A robot's 640 g battery, 90 x 140 x 25 mm, goes in from below through a hatch in a 2 mm floor plate, and this part carries it. With the middle of the battery as datum (y to the rear), the hatch is 100 mm wide and runs from y = -73.5 to 112.5, with its rear corner at x = -50 cut by about 12 mm. M3 threads in the floor plate stand at x = ±36, y = -80 and 119. A 2 mm metal plate closes everything from beneath and may be dented upward by 2.6 mm when the robot falls on a stone; the battery mustn't feel that. Two 16 mm straps, 1.5 mm thick, hold the battery, and its thick lead needs room behind it. Five are needed a year.

A dent must not reach the battery, so the tray is an open frame rather than a box. Four bridges hang from the rim and hold the pack 6.4 mm above the metal plate. Inside the rim, the floor remains only under the rear stop, which stands behind the pack and not under it.

A floor under the bridges would lie on the metal plate, so a 2.6 mm dent there would lift the bridge by as much and press it into the battery. The bridges' sides therefore end 2.8 mm above the plate and run out into the rim, which carries them. At 20 g each bridge bears 31 N, 9 mm from the rim; that is 6.5 MPa in its two sides, 10 mm wide and 3.6 mm high, where PETG stands about 45. The rim's foot is only 2.5 mm thick and bends across the printed layers, which stand about half as much. Over the width of the two sides it bears 15 MPa; with sides 4 mm wide it would be 38.

I print it in PETG, flat on its flange. The straps run under the bridges through 17 mm ways, and gaps in the rim let them be threaded. The supports under the bridges stand on the print bed and come away from below.

The rim is 99 mm wide and 12 mm high, with 0.5 mm of play in the hatch. Its top edge tapers by 1.5 mm over 5 mm, so it centres itself when pushed up blind, and the cut corner allows one way only. A 7 mm high stop behind the pack keeps a bay free for the lead. The flange laps 11.5 mm over the hatch at both ends and takes the screws.

The model, in CadQuery:

```python
"""Battery tray. x and y run from the battery's middle, z up from the underside of the floor plate."""

import math

import cadquery as cq

UP = (True, True, False)


def grid(dx, dy, x=0, y=0):
    """The four corners of a hole pattern dx by dy about (x, y)."""
    return [(x + i * dx / 2, y + j * dy / 2) for i in (-1, 1) for j in (-1, 1)]


CLEAR = {2: 2.2, 2.5: 2.7, 3: 3.4, 4: 4.3}
PACK = (90, 140, 25)
STRAP_W = 16
STRAP_Y = 40
TRAY_W, TRAY_FRONT, TRAY_BACK, TRAY_WALL, TRAY_H, TRAY_FLOOR, TRAY_LAP = 99, -73, 112, 2.5, 12, 2.4, 12
TRAY_TAPER, TRAY_KEY = (1.5, 5), 12  # the rim's lead-in; one cut corner lets the tray in one way only
BRIDGE_W, BRIDGE_H, BRIDGE_T, STRAP_WAY = 14, 4, 2, STRAP_W + 1  # the pack lies on four bridges, and its straps run under them
BRIDGE_SIDE, BRIDGE_CLEAR = 10, 2.8  # the width of the bridges' sides, and their height above the metal plate, which clears a dent
TRAY_SCREWS = [(x, y) for x in (-36, 36) for y in (TRAY_FRONT - 7, TRAY_BACK + 7)]


def tray_outline(inset=0.0):
    """The tray's rim and, a little larger, its hatch; the rear corner at -x is cut."""
    x = TRAY_W / 2
    corners = [
        (-x, TRAY_FRONT, 0),
        (x, TRAY_FRONT, 0),
        (x, TRAY_BACK, 0),
        (-x + TRAY_KEY, TRAY_BACK, 0),
        (-x, TRAY_BACK - TRAY_KEY, 0),
    ]
    rim = cq.Wire.makePolygon([cq.Vector(*p) for p in corners], close=True)
    outline = cq.Workplane("XY").newObject([rim.fillet2D(3, rim.Vertices())]).toPending()
    return outline.offset2D(-inset) if inset else outline


def hatch_lid(thickness):
    """The tray's flange, downwards from z = 0; it laps over the hatch all round."""
    return (
        cq.Workplane("XY", origin=(0, (TRAY_FRONT + TRAY_BACK) / 2, 0))
        .rect(TRAY_W + 7, TRAY_BACK - TRAY_FRONT + 2 * TRAY_LAP)
        .extrude(-thickness)
        .edges("|Z")
        .fillet(8)
        .cut(cq.Workplane("XY").pushPoints(TRAY_SCREWS).circle(CLEAR[3] / 2).extrude(-thickness))
    )


# An open frame on the skid plate, which holds the strapped pack 6.4 mm clear of it; the pack's lead lies in the bay behind
bridges, bridge_l, stop_y = grid(PACK[0] - BRIDGE_W, 2 * STRAP_Y), STRAP_WAY + 2 * BRIDGE_SIDE, (PACK[1] + TRAY_WALL + 1) / 2

taper_in, taper_h = TRAY_TAPER
lead_in = (
    tray_outline()
    .extrude(taper_h, taper=math.degrees(math.atan2(taper_in, taper_h)))
    .translate((0, 0, TRAY_H - taper_h))
)
tray = (
    tray_outline()
    .extrude(TRAY_H - taper_h)
    .union(lead_in)
    .cut(tray_outline(TRAY_WALL).extrude(TRAY_H))
)

for strap_y in (-STRAP_Y, STRAP_Y):  # the bridges' sides run out into the rim, on both sides of each strap
    tray = tray.union(
        cq.Workplane("XY", origin=(0, 0, BRIDGE_CLEAR - TRAY_FLOOR))
        .pushPoints(grid(PACK[0] - BRIDGE_W + TRAY_WALL, STRAP_WAY + BRIDGE_SIDE, y=strap_y))
        .box(BRIDGE_W + TRAY_WALL, BRIDGE_SIDE, BRIDGE_H + TRAY_FLOOR - BRIDGE_CLEAR, centered=UP)
    )

# their tops end short of the rim, where the straps come up
tray = tray.union(
    cq.Workplane("XY", origin=(0, 0, BRIDGE_H - BRIDGE_T))
    .pushPoints(bridges)
    .box(BRIDGE_W, bridge_l, BRIDGE_T, centered=UP)
)

# gaps in the rim, for threading the straps
tray = tray.cut(
    cq.Workplane("XY")
    .pushPoints(grid(TRAY_W, 2 * STRAP_Y))
    .box(2 * TRAY_WALL, STRAP_WAY, TRAY_H, centered=UP)
)

tray = tray.union(
    cq.Workplane("XY", origin=(0, stop_y, 0))
    .box(TRAY_W - TRAY_WALL, TRAY_WALL, BRIDGE_H + 3, centered=UP)
)

floor = (
    hatch_lid(TRAY_FLOOR)
    .cut(tray_outline(TRAY_WALL).extrude(-TRAY_FLOOR))
    # the floor stays only under the pack's rear stop
    .union(cq.Workplane("XY", origin=(0, stop_y, 0)).rect(TRAY_W, TRAY_WALL).extrude(-TRAY_FLOOR))
)

result = tray.union(floor)
```
